- Job: keep two swinging arms from sliding off the end of their hinge pin.
- Datum: the pin's end face, 45 mm in diameter, with an M16 thread in its middle.
- The last bush of the arms has a bronze flange 64 mm across. Its face is 0.2 mm behind the pin's end, and this play must remain.
- Load: up to 2,000 N along the pin, from wheels that push against a furrow's side.
- The arms swing slowly, through less than 35 degrees.
- A turning tyre is about 90 mm beyond the pin's end; the part and its bolt must stay clear of it.
- It comes off when the arms are taken down.
- Mud.
- 2 a year.

A plain disc, bolted to the end of the pin, does the job. It clamps on the pin's face and not on the bush, so the 0.2 mm of play stays as it is. It overlaps the bronze flange all round, from 45 to 64 mm.

I make it 10 mm thick. The 2,000 N acts only about 5 mm outside the pin's edge, so the disc hardly bends, and S235 is enough. The outside is 100 mm. The hole is 17.5 mm, for the M16 bolt.

Disc and bolt head together stand out 20 mm, far from the tyre. Both faces are used as rolled, so laser cutting finishes the part apart from deburring.

The model, in OpenSCAD:

```openscad
// Keeper.

$fn = 96;

CLEAR_16 = 17.5;
KEEPER_D = 100;
KEEPER_T = 10;
eps = 0.01;

module ring(outside, bore, length) {
    difference() {
        cylinder(d = outside, h = length);
        translate([0, 0, -eps])
            cylinder(d = bore, h = length + 2 * eps);
    }
}

module keeper() {
    ring(KEEPER_D, CLEAR_16, KEEPER_T);
}

keeper();
```
